- Job: keep two frame sleeves apart inside a globe while nuts clamp them with 750 N, and serve as the fixed shaft on which the ball turns.
- The sleeves are 7 mm outside with 4.4 mm bores. The frame is springy and adapts to this piece's length by up to 1.5 mm.
- A 4 mm rod, threaded at its ends, passes through it.
- A hand pressing on the ball puts 20 N sideways on this piece within 11 mm of each end.
- The ball's two plastic bearings have a 5.8 mm bore at their outer ends, widening inward to 5.97 mm. Clearance should be 0.2 to 0.5 mm on diameter.
- The ball's hub faces are 180.7 mm apart. Nominal end play is to be 0.5 to 1.5 mm, and the ball must never be clamped. The lengths scatter by about 0.6 mm in all.
- 30,000 a year, for dry rooms.

The length sets the ball's freedom. At 182 mm the end play is 1.3 mm, and the worst scatter still leaves 0.7 mm. The other extreme is 1.9 mm, a slight knock that is accepted so that no ball binds.

The outside is 5.5 mm, which gives 0.3 to 0.47 mm in the bearings. A 0.6 mm wall leaves a 4.3 mm bore, 0.3 mm over the rod.

As a pin-ended strut the tube buckles at about 1,760 N, over twice the clamp load. The side loads act close to the sleeves and hardly bend it. Its outer edges are chamfered by only 0.1 mm, because the end faces are narrow: the contact with the sleeve is 6.9 mm², so 750 N gives about 110 MPa.

Drawn mild steel tube has the straight, smooth surface that a dry bearing needs. It is cut square and zinc plated.

The model, in CadQuery:

```python
"""Spacer."""

import cadquery as cq

SLEEVE_AT = 91  # inner end, from the centre
SPACER_D, SPACER_WALL, SPACER_CHAMFER = 5.5, 0.6, 0.1
SPACER_L = 2 * SLEEVE_AT

result = (
    cq.Workplane("XY")
    .circle(SPACER_D / 2)
    .extrude(SLEEVE_AT, both=True)
    .faces("|Z")
    .edges()
    .chamfer(SPACER_CHAMFER)
    .cut(cq.Workplane("XY").cylinder(SPACER_L, SPACER_D / 2 - SPACER_WALL))
)
```
